- Where a motion simulator stands on a hall floor, this piece lies between each metal foot and the floor. It should grip, spare the floor and take up small unevenness.
- Foot: a flat round underside, 119 mm across inside its chamfer, with a threaded hole in the middle whose screw ends short of the underside.
- Load on each: up to about 1,000 N standing, with driver, and up to 6.7 kN for moments as the machine moves.
- The machine rocks and twists, so the piece is pushed sideways as well.
- Floors: wood, tile, concrete or carpet, indoors.
- Needed: 240 a year.

A soft, flat disc does all of this, so I cut it from 3 mm rubber sheet. At this number a mould would bring nothing that a cut disc lacks.

It is 119 mm across and covers the whole flat of the foot without standing out past the chamfer, where a shoe or a carpet could peel it. That gives 11,100 mm². The standing load is then 0.09 MPa and the momentary peak 0.6 MPa, which is light for rubber.

I keep it thin, because a thick pad would let the machine sway on its feet and blur the motion. It is glued on over the full face. There is no hole in it, as the foot's screw stops above it.

The part in CadQuery (millimetres):

```python
"""Foot pad."""

import cadquery as cq

FOOT_D = 120
PAD_H = 3

result = cq.Workplane("XY").circle((FOOT_D - 1) / 2).extrude(PAD_H)
```
